A quadcopter's hinged antenna can fold 90 degrees from its stem, far enough for the whip to reach the propellers. Please design a stop that ends the fold at 70 degrees.

The datum is the knuckle's pin, which crosses the stem's axis. From 3 to 12 mm below it the stem is a plain 10 mm cylinder. The whip is 10 mm thick from 5 mm beyond the pin and 91 mm long, and always folds to the same side of the stem. The stem swivels on its socket, and the stop must work in every position. Someone may press on the whip's tip with 2 N. The antenna is bought and can't be altered. It lives outdoors; 120 are needed a year.

The stop has to turn with the stem, so it is a collar glued on it rather than a post on the aircraft. It is printed in black PETG on its flat end; nothing this small repays a mould at 120 a year.

The bore is 10.1 mm, which leaves a thin gap for glue on the 10 mm stem. The collar is 12.5 mm outside and 8.8 mm high at its lug.

A 5 mm wide lug reaches 8.5 mm from the axis on the folding side. One slanted cut forms the top of lug and collar. It lies 5 mm from the pin, the whip's radius, at 70 degrees to the stem, so the whip rests on a face and not on an edge.

The 2 N at the tip makes 182 N mm. At the lug's end, about 7 mm from the pin, that is some 25 N, or less than 1 MPa of shear where the lug joins the collar.

The part in CadQuery (millimetres):

```python
"""Antenna rest. A collar under the knuckle, whose pin is the origin. The whip comes down on its slanted lug, however the stem is turned."""

import cadquery as cq

STEM_D = 10
ANTENNA_STOP, REST_D, REST_H, REST_LUG, REST_PLAY = 70, 12.5, 11, (5, 8.5), 0.1  # a collar ends the fold 10 above the blades

base = cq.Workplane("XY", origin=(0, 0, -REST_H))
lug = base.box(*REST_LUG, REST_H, centered=(True, False, False))
bore = base.circle((STEM_D + REST_PLAY) / 2).extrude(REST_H)
slant = (
    cq.Workplane("XY")
    .box(2 * REST_D, 2 * REST_D, 2 * REST_D)
    .translate((0, STEM_D / 2 - REST_D, 0))
    .rotate((0, 0, 0), (1, 0, 0), -ANTENNA_STOP)
)

rest = base.circle(REST_D / 2).extrude(REST_H).union(lug).cut(bore).cut(slant)

result = rest
```
